We need the metal centre of a drive wheel for a load-carrying robot, 4,000 a year. An elastic tread will be moulded round it, so leave at least 7 mm for that inside a 200 mm wheel, and give it something to hold besides adhesive.

Measure from the face of the gearbox's output flange, outward along the axle. The flange is 64 mm in diameter and has eight M6 threads on a 48 mm circle. The wheel may reach from -4 to 46 mm. Its load acts at 21 mm: up to 3.3 kN, with a peak torque of 101 N m either way. A technician must be able to change the wheel from outside with one key. Indoors, dry, some dust.

At 4,000 a year a permanent steel die pays, so the hub is gravity die cast in A356. Only the pilot is turned and the screw holes drilled.

A recess 4 mm deep centres on the 64 mm flange. The web, 10 mm thick, lies from 15 to 25 mm, so the load at 21 mm passes almost straight through it. Eight 6.6 mm holes take screws from outside. At 101 N m each screw's joint must hold 101 / 0.024 / 8 = 530 N by friction, which suits M6.

The rim is 184 mm across at its edges and 185.6 at its crown. That taper is the draft for a die parted at the crown, and it also keeps the tread from creeping sideways. Twelve notches in each half, 2.5 to 3 mm deep, let the tread key in; the peak torque presses on their flanks with about 0.8 MPa. Six 30 mm holes in the web save about 0.1 kg.

The part in build123d (millimetres):

```python
"""Wheel hub. z runs outward along the axle from the rim's inner edge, so the gearbox flange's face lies at z = 4."""

import math
from build123d import *

AXLE_Z = 100
WHEEL_W = 50
TYRE_T = 8
HUB_SEAT, HUB_WEB, HUB_PILOT, HUB_PCD, HUB_HOLES = 4, (19, 29), 64, 48, (122, 30)
TYRE_KEYS = (12, 95, 6, 3)                                                 # notches in each half of the rim: count, circle's radius, radius, land at the crown
UP = (Align.CENTER, Align.CENTER, Align.MIN)
CLEARANCE = {3: 3.4, 4: 4.5, 5: 5.5, 6: 6.6, 8: 9, 10: 11}


def tan(degrees):
    return math.tan(math.radians(degrees))


def polar(r, degrees, about=(0, 0)):
    return about[0] + r * math.cos(math.radians(degrees)), about[1] + r * math.sin(math.radians(degrees))


def circle_of(diameter, count, first=0, about=(0, 0)):
    return [polar(diameter / 2, first + 360 * k / count, about) for k in range(count)]


def rounded(*corners):
    """A face through corners, each ((x, y), radius)."""
    with BuildSketch() as face:
        points = [p for p, _ in corners]
        turn = sum(a[0] * b[1] - a[1] * b[0] for a, b in zip(points, points[1:] + points[:1]))
        Polygon(*(points if turn > 0 else points[::-1]), align=None)
        for point, radius in corners:
            if radius:
                fillet(face.vertices().sort_by_distance((*point, 0))[0], radius)
    return face.sketch


def turned(*profile):
    """A solid of revolution about z through (radius, z) points."""
    with BuildPart() as body:
        with BuildSketch(Plane.XZ):
            Polygon(*profile, align=None)
        revolve(axis=Axis.Z)
    return body.part


def frustum(radius, z0, z1, draft):
    """Of that radius at z0, narrowing toward z1."""
    return turned((0, z0), (radius, z0), (radius - abs(z1 - z0) * tan(draft), z1), (0, z1))


def hub_section(stock=0):
    """Radius and z from the inner face. The rim is crowned by its draft, which holds the tyre sideways."""
    r, (back, front), crown = AXLE_Z - TYRE_T, HUB_WEB, sum(HUB_WEB) / 2
    pilot = [(12, HUB_SEAT - stock), (HUB_PILOT / 2 - stock, HUB_SEAT - stock)] + \
            ([(HUB_PILOT / 2 - stock + 0.2, HUB_SEAT - 4)] if stock else [(HUB_PILOT / 2, HUB_SEAT - 3.4), (HUB_PILOT / 2 + 0.6, HUB_SEAT - 4)])
    return [(p, 0) for p in pilot] + [((38, HUB_SEAT - 4), 1), ((40, back), 3), ((r - 9, back), 4), ((r - 8, 0), 1), ((r, 0), 0), ((r + 0.8, crown), 0), ((r, WHEEL_W), 0),
                                      ((r - 8, WHEEL_W), 1), ((r - 9, front), 4), ((12.6, front), 0)]


def tyre_keys():
    """The tread runs into these notches, 2.5 deep and more: the peak torque presses on their flanks with 0.8 MPa."""
    (count, circle, radius, land), crown = TYRE_KEYS, sum(HUB_WEB) / 2
    with BuildPart() as keys:
        for first, face, end in ((90 / count, 0, crown - land), (-90 / count, WHEEL_W, crown + land)):
            with Locations(*circle_of(2 * circle, count, first)):
                add(frustum(radius, face, end, 3))
    return keys.part


def hub_casting(stock=0):
    with BuildPart() as hub:
        revolve(Plane.XZ * rounded(*hub_section(stock)), axis=Axis.Z)
        add(tyre_keys(), mode=Mode.SUBTRACT)
        with Locations(*circle_of(HUB_HOLES[0], 6)):
            add(frustum(HUB_HOLES[1] / 2 + 0.3, HUB_WEB[1] + 1, HUB_WEB[0] - 1, 3), mode=Mode.SUBTRACT)
    return hub.part


with BuildPart() as hub:
    add(hub_casting())
    with Locations(*circle_of(HUB_PCD, 8)):
        Cylinder(CLEARANCE[6] / 2, WHEEL_W, align=UP, mode=Mode.SUBTRACT)

result = hub.part
```
